- Job: the turning upright that joins the front wheels of a floor-driving wrapping robot to its chassis.
- Heights are from the floor, on the steering axis.
- Wheel axle: Ø24 mm, crossing the axis at 62.5 mm. The wheel hubs leave 80 mm between them.
- Steering plate: 10 mm thick, underside at 140 mm; its hole is cut to suit, and it turns with the post.
- Bearings: two 6205 (bore 25, width 15 mm), from 165 to 180 mm and from 240 to 255 mm, with a loose spacer between their inner rings.
- The inner rings must be clamped together lengthwise without loading the balls.
- Loads: 1,080 N upward, and 540 N sideways at the floor.
- The upper bearing must go on by hand.
- 400 a year, for indoor use.

Sideways load bends the post most at the middle of the lower bearing: 540 N × 172.5 mm = 93 Nm. On Ø25 mm that is 61 MPa, comfortable for S355, which still welds to axle and plate. All the diameters share one axis, so the post is turned from bar and then cross drilled.

The foot is Ø40 mm, which leaves 8 mm beside the 24 mm axle hole. At 140 mm it steps to Ø32, and the steering plate rests on that shoulder. At 165 mm a second shoulder carries the lower inner ring.

The lower journal is 25.01 mm for a press fit. Above it the post is 24.98 mm, so spacer and upper bearing slide on. The top ends 0.5 mm below the upper ring. A washer under a bolt in the M10 thread therefore clamps ring, spacer and ring.

The model, in build123d:

```python
"""Steering post."""

from build123d import *

UP = (0, 0, 1)
RIGHT = (0, 1, 0)
PITCH = {3: 0.5, 4: 0.7, 5: 0.8, 6: 1, 8: 1.25, 10: 1.5, 12: 1.75}
HEAD_LOW = 165
HEAD_L = 90
CASTOR_D = 125
FORK_Z, FORK_T, POST_D, POST_NECK, FRONT_AXLE_D = 150, 10, 40, 32, 24
BOSS_D = 36
CLAMP_Z = 25
ROD_D = 15
LEVER_Z = 1213


def aim(point, way=UP):
    """A place at the point, whose z runs that way."""
    way = Vector(way).normalized()
    across = Vector(0, 1, 0) if abs(way.X) > 0.9 else Vector(1, 0, 0)
    return Plane(point, x_dir=across - way * across.dot(way), z_dir=way).location


AXLE_HOLE, CLAMP_HOLE, LEVER_HOLE = (aim((0, d / 2, z), RIGHT) for d, z in ((POST_D, CASTOR_D / 2), (BOSS_D, CLAMP_Z), (ROD_D, LEVER_Z)))
UNDER = (Align.CENTER, Align.CENTER, Align.MAX)
CUT = Mode.SUBTRACT


def corners(points):
    """A sketch through (u, v) or (u, v, size): a corner radius, or a chamfer if the size is negative."""
    with BuildSketch(mode=Mode.PRIVATE) as shape:
        flat = [p[:2] for p in points]
        clockwise = sum(a[0] * b[1] - b[0] * a[1] for a, b in zip(flat, flat[1:] + flat[:1])) < 0
        Polygon(*(flat[::-1] if clockwise else flat), align=None)
        for u, v, size in (p for p in points if len(p) > 2):
            (fillet if size > 0 else chamfer)(shape.vertices().sort_by_distance((u, v, 0))[0], abs(size))
    return shape.sketch


def half_section(points):
    """The sketch of a turned piece, from (diameter, z) or (diameter, z, corner size)."""
    return Plane.XZ * corners([(d / 2, *rest) for d, *rest in points])


def tapped_end(d, z, depth):
    """Points of a blind tapped hole, from the drill's tip to its mouth at z; depth runs along +z."""
    way, core = (1 if depth > 0 else -1), round(d - PITCH[d] + 0.01, 1)
    floor = z + depth + way * 3 * PITCH[d]
    return [(0, floor + way * 0.3 * core), (core, floor), (core, z + depth), (d, z + depth), (d, z)]


def holes(places, d, depth):
    """Holes from each place down its z."""
    with Locations(*places):
        Cylinder(d / 2, depth, align=UNDER, mode=CUT)


BEARINGS = {"6000": (10, 26, 8, 15.1), "6002": (15, 32, 9, 20.4), "6005": (25, 47, 12, 32), "6201": (12, 32, 10, 18.4), "6205": (25, 52, 15, 33.6), "6900": (10, 22, 6, 13.8)}


def bearing_journal(name):
    """Diameter and length of an m5 journal."""
    return BEARINGS[name][0] + 0.01, BEARINGS[name][2]


bore, width = bearing_journal("6205")
with BuildPart() as post:
    low, shoulder, top = CASTOR_D / 2 - 22, FORK_Z - FORK_T, HEAD_LOW + HEAD_L - 0.5
    slip = bore - 0.03  # the upper bearing slides on, down to the spacer
    revolve(half_section([(0, low), (POST_D, low, -1), (POST_D, shoulder), (POST_NECK, shoulder), (POST_NECK, HEAD_LOW, -0.5), (bore, HEAD_LOW),
                          (bore, HEAD_LOW + width), (slip, HEAD_LOW + width + 1), (slip, top, -1), *tapped_end(10, top, -22)[::-1]]))
    holes([AXLE_HOLE], FRONT_AXLE_D, POST_D)

result = post.part
```
